A 230 kg press loader travels standing on two of these, one under each side, and they come off when it is anchored at its workplace. On each rests a flat steel foot bar 360 mm long and 15 mm thick, with two 18 mm holes 320 mm apart, centred on its length and 19 mm in from its outer edge. Forks need 80 mm of height under the bars. Because the loader's arm overhangs, the support must reach at least 280 mm either way from the bar's middle. It is used once, on lorries and in yards, and we need 300 a year.

This is throwaway packing that has to take screws, so it is planed pine, sawn to length. Standing 88 mm high, it leaves the forks 8 mm to spare. At 635 mm long it reaches 317 mm either way, well past the 360 mm bar.

Each piece carries half the loader, about 1,130 N. Spread over 360 × 40 mm that is 0.08 MPa, which pine bears easily across the grain, so 40 mm of width is enough.

Coach screws go down through the bar's 18 mm holes. Two 6.5 mm pilot holes, 62 mm deep and 320 mm apart, keep the narrow timber from splitting. They lie on its centreline, which leaves nearly 17 mm of wood on each side.

The part in FreeCAD (millimetres):

```python
"""Timber."""

import FreeCAD as App
import Part
from FreeCAD import Vector

DOWN = Vector(0, 0, -1)
SIDES = (1, -1)
TIMBER_W = 40
TIMBER_L = 635
TIMBER_H = 88
ANCHOR_Y = 160

timber = Part.makeBox(TIMBER_W, TIMBER_L, TIMBER_H, Vector(-TIMBER_W / 2, -TIMBER_L / 2, 0))
pilots = [Part.makeCylinder(6.5 / 2, 62, Vector(0, s * ANCHOR_Y, TIMBER_H), DOWN) for s in SIDES]

result = timber.cut(pilots)
Part.show(result)
```
